Where a welding robot's torch hose leaves the forearm's root, it bends sideways and rubs as the wrist moves. This part lines that exit.

The datum is a shoulder in the cast aluminium forearm.
- Behind it lies a 64 mm H7 seat, 10 mm deep, open to the rear. The part is fitted from there.
- On one side a slot for the wrist motors' leads, 24 mm wide, cuts through the seat's wall from the rear to 4 mm short of the datum.
- In front of it a 60 mm hole runs 4 mm to the forearm's outer face.
- A steel guide tube, 54 mm outside and 52 mm inside, reaches from behind to 4 mm short of the datum. It needs centring, with room to slide out. Its end has a notch 2.4 mm wide and 5 mm deep, by which the part must turn it.
- The hose is 38 mm, with crimped ends of 44 mm that have to pass.
- Dry running, with fume and dust.
- 300 a year.

The hose slides here without grease, so the part is acetal, turned from bar.

Its bore is 50 mm, which passes the 44 mm ends and covers the guide tube's edge by 1 mm. At the front the bore opens in a quarter circle of 4 mm radius, so the bent hose rests on a curve instead of a corner.

The body is 64.3 mm, a press of 0.27 to 0.3 mm in the seat, and butts against the shoulder. The hose can't pull it out forward, and the guide tube stands behind it. The nose is 59.8 mm and ends flush with the forearm.

At the rear a socket 54.7 mm across and 6 mm deep centres the tube. The press closes it by about 0.3 mm, which leaves 0.4 mm of play. A 2 mm reamed hole through the socket's wall takes a steel pin that reaches into the tube's notch and turns it. The pin lies opposite the leads' slot, where the seat's wall shuts it in.

Only the press keeps the part from turning in its seat. Over 15 °C of cooling acetal shrinks 0.08 mm more than aluminium across 64 mm, which leaves at least 0.19 mm of the press. Even if creep has halved the press by then, 0.05 mm stays. A body of 64.1 mm would be only 0.07 to 0.1 mm larger than the seat: it could come loose in a cold shop, and then it would no longer turn the tube.

CAD program (build123d, mm):

```python
"""Guide mouth. It is shut in between the forearm's lip and the guide, and its pin turns the guide with the forearm.

z runs forward along the hose. The datum, the forearm's shoulder, is at z = 152, and the slot for the leads is on the +x side.
"""

import math
from typing import NamedTuple
from build123d import *

LEAD_IN = 0.5  # chamfer of seats, spigots and turned edges
GUIDE_D = 53.975
GUIDE_ENDS = (-126, 148)
GUIDE_PLAY = 0.4
GUIDE_PIN = (2, 6)
BELL_RADIUS = 4
MOUTH_D, MOUTH_NOSE_D, MOUTH_SOCKET, MOUTH_SHOULDER = 64, 60, 6, 152
MOUTH_PRESS = 0.3  # of the body in its seat, enough for a cold shop; it closes the socket by as much
FOREARM_ROOT = 126
ROOT_WALL = 30
HOSE_BORE = 50


def on_x(x, y=0, z=0, way=1):
    return Plane((x, y, z), (0, 1, 0), (way, 0, 0)).location


def up(height):
    return Pos(0, 0, height)


GUIDE_PIN_AT = Pos(0, 0, GUIDE_ENDS[1] - MOUTH_SOCKET / 2) * on_x(-MOUTH_D / 2, way=-1)


class Hole(NamedTuple):
    at: Location  # the mouth, with z out of the metal
    d: float
    depth: float
    kind: str = "drill"  # drill, blind (ends in the drill's point), spot (flat floor), tap (blind), tap through, ream, bore (milled), seat (H7)
    pitch: float = 0
    sink: float = 0  # diameter of its countersink

    @property
    def drilled(self):
        return self.depth + 2 * self.pitch if self.kind == "tap" else self.depth


def outline(points):
    """The half section of a round piece about z, from (diameter, z) corners."""
    return Face(Wire.make_polygon([(d / 2, 0, z) for d, z in points]))


def broken(points, size=LEAD_IN):
    """The corners of a half section, listed anticlockwise, with each square outer edge chamfered."""
    out = []
    for a, b, c in zip([points[-1], *points], points, [*points[1:], points[0]]):
        before, after = (Vector((q[0] - p[0]) / 2, q[1] - p[1]) for p, q in ((a, b), (b, c)))
        step = min(size, 0.35 * before.length, 0.35 * after.length)
        u, v = before.normalized() * step, after.normalized() * step
        square = b[0] > 0 and u.cross(v).Z > 0.99 * step * step
        out += [(b[0] - 2 * u.X, b[1] - u.Y), (b[0] + 2 * v.X, b[1] + v.Y)] if square else [b]
    return out


def belled(points):
    """The same as outline, with a quarter circle for the chamfer that is as large as a bell mouth."""
    corners, edges = [Vector(d / 2, 0, z) for d, z in points], []
    for a, b in zip(corners, [*corners[1:], corners[0]]):
        run = b - a
        bell = max(abs(abs(side) - BELL_RADIUS) for side in (run.X, run.Z)) < 1e-6
        edges.append(Edge.make_three_point_arc(a, (a + b) / 2 + Vector(run.Z, 0, -run.X) * (math.sqrt(0.5) - 0.5), b) if bell else Edge.make_line(a, b))
    return Face(Wire(edges))


def spun(points, at=Location()):
    return at * Solid.revolve(outline(points), 360, Axis.Z)


def bored(holes):
    """The metal that these holes take away."""
    solids = []
    for h in holes:
        wide = h.sink or (h.d + 2 * LEAD_IN) * (h.kind == "seat")
        mouth = [(wide, 0), (h.d, (h.d - wide) / 2)] if wide else [(h.d, 0)]
        pilot = [(h.d - h.pitch, -h.depth), (h.d - h.pitch, -h.drilled)] if h.kind == "tap" else []
        solids.append(spun([(0, 0), *mouth, (h.d, -h.depth), *pilot, (0, -h.drilled - 0.3 * h.d * (h.kind == "blind"))], h.at))
    return solids


MOUTH_BACK, MOUTH_END, GUIDE_SOCKET_D, BELL_D = GUIDE_ENDS[1] - MOUTH_SOCKET, FOREARM_ROOT + ROOT_WALL, GUIDE_D + GUIDE_PLAY + MOUTH_PRESS, HOSE_BORE + 2 * BELL_RADIUS
GUIDE_MOUTH = broken([(GUIDE_SOCKET_D, MOUTH_BACK), (MOUTH_D + MOUTH_PRESS, MOUTH_BACK), (MOUTH_D + MOUTH_PRESS, MOUTH_SHOULDER), (MOUTH_NOSE_D - 0.2, MOUTH_SHOULDER), (MOUTH_NOSE_D - 0.2, MOUTH_END), (BELL_D, MOUTH_END),
                      (HOSE_BORE, MOUTH_END - BELL_RADIUS), (HOSE_BORE, GUIDE_ENDS[1]), (GUIDE_SOCKET_D, GUIDE_ENDS[1])], 0.4)


def guide_mouth_holes():
    return [Hole(GUIDE_PIN_AT * up(0.2), GUIDE_PIN[0], GUIDE_PIN[1], "ream")]


with BuildPart() as mouth:
    revolve(belled(GUIDE_MOUTH), Axis.Z)
    add(bored(guide_mouth_holes()), mode=Mode.SUBTRACT)

result = mouth.part
```
